- Hangs under a drone's wing and locks it to the fuselage, when a sprung bolt snaps into it.
- Datum: the bolt's axis; x fore and aft, z up.
- Bolt: 6 mm, standing 3.2 out of the fuselage frame. The tongue's near face passes 0.3 from that frame.
- Guide in the fuselage: 18.4 wide, with a floor at z -22 that stops the tongue. Another tongue sets the fore-and-aft position, so this one must not.
- Wing rib: 3 mm plywood, flat against the tongue's far face. Room inside the wing: z 17 to 36.
- The wing is pressed down by hand and must push the bolt back by itself.
- Load: 100 N up or down at the bolt.
- Place at the bolt, relative to the rib: within 0.15 mm.
- 300 a year, outdoors.

A small hard plate with a working edge: I laser-cut it from 4 mm 7075, then mill one ramp and ream two holes. Anodising protects it.

It is 17.2 wide in an 18.4 guide, so it floats 0.6 each way and leaves the locating to the other tongue. The bolt's slot is 7.4 long, which gives the bolt 0.7 each way, so it enters wherever the tongue settles. Beside the slot 9.8 x 4 mm remains, and 100 N makes under 3 MPa there.

The ramp rises at 12 degrees from the lower end. It starts 3.4 deep, 0.5 behind the bolt's tip, so it always gets behind it. Cut corners lead the end into the guide.

The head is 40 wide but only 14 high, to fit inside the wing. Two 3 mm dowels, 30 apart, set the position on the rib; two M3 screws between them clamp it while the glue cures.

The model, in CadQuery:

```python
"""Rear tongue, drawn lying flat.

The origin is on the bolt's axis, at half the plate's thickness. x runs fore and aft, y is up (the brief's z),
and +z points to the fuselage frame: the ramp is cut into that face.
"""

from math import radians, tan
import cadquery as cq

M3_CLEAR = 3.4
TONGUE_T = 4
TONGUE_W = 18
REAR_TONGUE_W = 17.2
TONGUE_DROP = 22
RAMP_DEPTH, RAMP_ANGLE, TONGUE_LEAD = 3.4, 12, (2.5, 6)  # the ramp starts behind the bolt's tip and pushes it back; corners cut as lead-ins
CATCH_SLOT = (7.4, 6.5)  # the bolt enters freely wherever the guides let the tongue seat
TONGUE_BOLTS = [(-7, 28), (7, 28)]
TONGUE_HEAD = (40, 14)
TONGUE_DOWELS = [(-15, 28), (15, 28)]
DOWEL_REAMED = 3.02


def tongue_end(width):
    """Corners of a tongue's tapered end, from back to front."""
    corner = [(width / 2 - TONGUE_LEAD[0], -TONGUE_DROP), (width / 2, TONGUE_LEAD[1] - TONGUE_DROP)]
    return [(-x, y) for x, y in corner[::-1]] + corner


plate = (
    cq.Workplane("XY")
    .polyline(tongue_end(REAR_TONGUE_W) + [(s * REAR_TONGUE_W / 2, TONGUE_BOLTS[0][1]) for s in (1, -1)])
    .close()
    .extrude(TONGUE_T / 2, both=True)
    .moveTo(0, TONGUE_BOLTS[0][1])
    .slot2D(*TONGUE_HEAD)
    .extrude(TONGUE_T / 2, both=True)
    .faces(">Z")
    .workplane(origin=(0, 0, 0))
    .pushPoints(TONGUE_BOLTS)
    .hole(M3_CLEAR)
    .pushPoints(TONGUE_DOWELS)
    .hole(DOWEL_REAMED)
    .moveTo(0, 0)
    .slot2D(*CATCH_SLOT)
    .cutThruAll()
)

ramp = (
    cq.Workplane("YZ")
    .polyline([
        (-TONGUE_DROP, TONGUE_T / 2),
        (-TONGUE_DROP, TONGUE_T / 2 - RAMP_DEPTH),
        (RAMP_DEPTH / tan(radians(RAMP_ANGLE)) - TONGUE_DROP, TONGUE_T / 2),
    ])
    .close()
    .extrude(TONGUE_W, both=True)
)

result = plate.cut(ramp)
```
